This cover closes the mouth of a vacuum valve's body and carries its drive and linkage. Positions count from its centre, along and across.

- Body flange: 222 × 62 mm, opening 188 × 31 mm. Its O-ring groove is 3.2 mm wide, centred 2.9 mm outside the opening. Clearance holes for M6 at ±14, ±42, ±73 and ±93 along, ±25 across, and at ±104, ±12.5; the screws reach 10 mm past the joint.
- Stem axis: 54 mm along. A 47 mm tube round it, 1.5 mm wall, ends 4 mm below the air face.
- Levers 18.4 mm thick swing into the plate, up to 12 mm from the stem's axis toward the lug. Their pin is 22.3 mm long.
- Lug: 6 × 16 mm, 82 mm along on the stem's side, foot 2 mm below the vacuum face, load 1.4 kN.
- Drive housing: four M6 on 58 × 44 mm round the stem.
- 1e-9 mbar, 150 °C, 400 a year.

Everything hangs from this plate, so its two faces must be true to each other. I mill it from 304 flat bar, 15 mm thick, to the flange's 222 × 62 mm outline.

The passage for the levers is a slot, 36 × 28 mm. A 28 mm round hole would foul the levers' corners. A 36 mm one would reach 18 mm from the centreline and cut into the seal's track, which starts at 16.8 mm.

The housing's four holes overlap that track, so they are blind: 11 mm deep, with 4 mm of sealing face left under them. The 20 body threads lie outside the O-ring and go right through.

A 47.1 mm seat, 4 mm deep, centres the tube for welding. The lug stands in a slot 6.1 mm wide and 2 mm deep, longer than its foot and open to the passage. It is welded along its two sides, and the slot's ends vent the space beneath.

The part in build123d (millimetres):

```python
"""Bonnet plate. The air side lies on z = 0."""

from build123d import *

WELD_GAP = 0.1
PLATE_L, PLATE_W, PLATE_T, PLATE_R = 222, 62, 15, 3
SIDE_BOLTS, SIDE_ROW = (14, 42, 73, 93), 25
END_BOLT = (104, 12.5)
BOLTS = [(i * x, j * y) for x, y in [(x, SIDE_ROW) for x in SIDE_BOLTS] + [END_BOLT] for i in (1, -1) for j in (1, -1)]
DRIVE_OFF = -54
FOOT_PITCH = (58, 44)
FOOT_DRILLED = 11
TUBE_D = 47
TUBE_SEAT = 4
THROAT = (36, 28)
LINK_T, EYE_R = 6, 8
ANCHOR_OFF = -82
ANCHOR_SEAT = 2
FOOT_HOLES = [(i * FOOT_PITCH[0] / 2, j * FOOT_PITCH[1] / 2) for i in (1, -1) for j in (1, -1)]
UP = (Align.CENTER, Align.CENTER, Align.MIN)
CUT = Mode.SUBTRACT


def rod(d, start, end, mode=Mode.ADD):
    with Locations((0, 0, min(start, end))):
        Cylinder(d / 2, abs(end - start), align=UP, mode=mode)


def anchor_slot():
    """It places the anchor, which is welded along its two sides only; the slot's ends vent its foot."""
    return SlotCenterPoint((ANCHOR_OFF + EYE_R / 2, 0), (ANCHOR_OFF - EYE_R, 0), LINK_T + WELD_GAP)


with BuildPart() as plate:
    with BuildSketch():
        RectangleRounded(PLATE_L, PLATE_W, PLATE_R)
        with Locations((DRIVE_OFF, 0)):
            SlotOverall(*THROAT, mode=CUT)
    extrude(amount=-PLATE_T)
    with BuildSketch(Plane.XY.offset(-PLATE_T)):
        anchor_slot()
    extrude(amount=ANCHOR_SEAT, mode=CUT)
    with Locations(*BOLTS):
        Hole(6 / 2)
    with Locations((DRIVE_OFF, 0)):
        rod(TUBE_D + WELD_GAP, -TUBE_SEAT, 0, CUT)
        with Locations(*FOOT_HOLES):
            Hole(6 / 2, FOOT_DRILLED)

result = plate.part
```
